- Carries four separate connections in the wiring room of a braking resistor: two for power at 600 V, two for a control contact.
- Mounts on an earthed steel wall with two M4 screws, 72 mm apart. The wall is flat for 90 mm across.
- Each connection is a metal link 10 wide, 29 long and 6 thick. An M3 × 8 screw from behind holds its centre, with a spring washer under its head, 7 mm across and 0.5 mm thick when flat. M5 terminal screws, 9 mm either side of centre, reach 1.5 mm past its underside.
- Ring lugs are up to 10 mm wide and must not touch their neighbours.
- Live metal to the wall: 8 mm through air, 10 mm over surfaces.
- Links run near 105 °C; a wire may pull with 45 N.
- 2,000 a year.

Steady heat and 600 V suit steatite. It is dry-pressed along the screw holes and fired; pressed ceramic takes no threads, so the threads stay in the links.

The body is 59 × 36 mm. Four channels, 11 mm wide at 14 mm pitch, hold the links, and 3 mm barriers rise 14 mm above the links' seats to keep lugs apart.

The links sit 17 mm off the wall. Their M3 screws are live too, so each head lies in a well 13 mm deep and ends 10.1 mm from the wall. That leaves 4 mm of ceramic under the screw, and 3.5 mm of thread in the link. Recesses 3 mm deep clear the tips of the terminal screws.

Two ears, 7 mm thick, bring the length to 86 mm, within the flat. Their holes are 5.5 mm for M4, since fired spacing varies.

The model, in CadQuery:

```python
"""Terminal block."""

import cadquery as cq

CLEAR = {3: 3.4, 4: 4.5, 5: 5.5, 6: 6.6}  # clearance holes by thread
POLES, POLE_PITCH, BARRIER_T, BARRIER_H = 4, 14, 3, 14
BLOCK_L = POLES * POLE_PITCH + BARRIER_T
BLOCK_W = 36
BLOCK_T = 17
BLOCK_EAR_L, BLOCK_EAR_W, BLOCK_EAR_T, BLOCK_SCREW_X = 86, 18, 7, (-36, 36)
WELL_D, WELL_DEPTH, TIP_ROOM_D, TIP_ROOM_DEPTH = 8, 13, 6, 3
POLE_X = [(k - (POLES - 1) / 2) * POLE_PITCH for k in range(POLES)]
TERMINAL_PITCH = 18

block = (
    cq.Workplane("XY")
    .box(BLOCK_L, BLOCK_W, BLOCK_T + BARRIER_H, centered=(True, True, False))
    .edges("|Z")
    .fillet(1)
)
ears = (
    cq.Workplane("XY")
    .box(BLOCK_EAR_L, BLOCK_EAR_W, BLOCK_EAR_T, centered=(True, True, False))
    .edges("|Z")
    .fillet(4)
)
block = block.union(ears)
block = block.cut(
    cq.Workplane("XY")
    .pushPoints([(x, 0) for x in BLOCK_SCREW_X])
    .circle(CLEAR[5] / 2)
    .extrude(BLOCK_EAR_T)
)

# a channel for each link, with room for the terminal screws' tips
poles = [(x, 0) for x in POLE_X]
channel_floor = cq.Workplane("XY", origin=(0, 0, BLOCK_T))
block = (
    block.cut(
        channel_floor.pushPoints(poles)
        .rect(POLE_PITCH - BARRIER_T, BLOCK_W)
        .extrude(BARRIER_H)
    )
    .cut(channel_floor.pushPoints(poles).circle(CLEAR[3] / 2).extrude(-BLOCK_T))
    .cut(
        channel_floor.rarray(POLE_PITCH, TERMINAL_PITCH, POLES, 2)
        .circle(TIP_ROOM_D / 2)
        .extrude(-TIP_ROOM_DEPTH)
    )
)

# wells keep the live heads of the link screws 10 mm from the wall
block = block.cut(
    cq.Workplane("XY").pushPoints(poles).circle(WELL_D / 2).extrude(WELL_DEPTH)
)

result = block
```
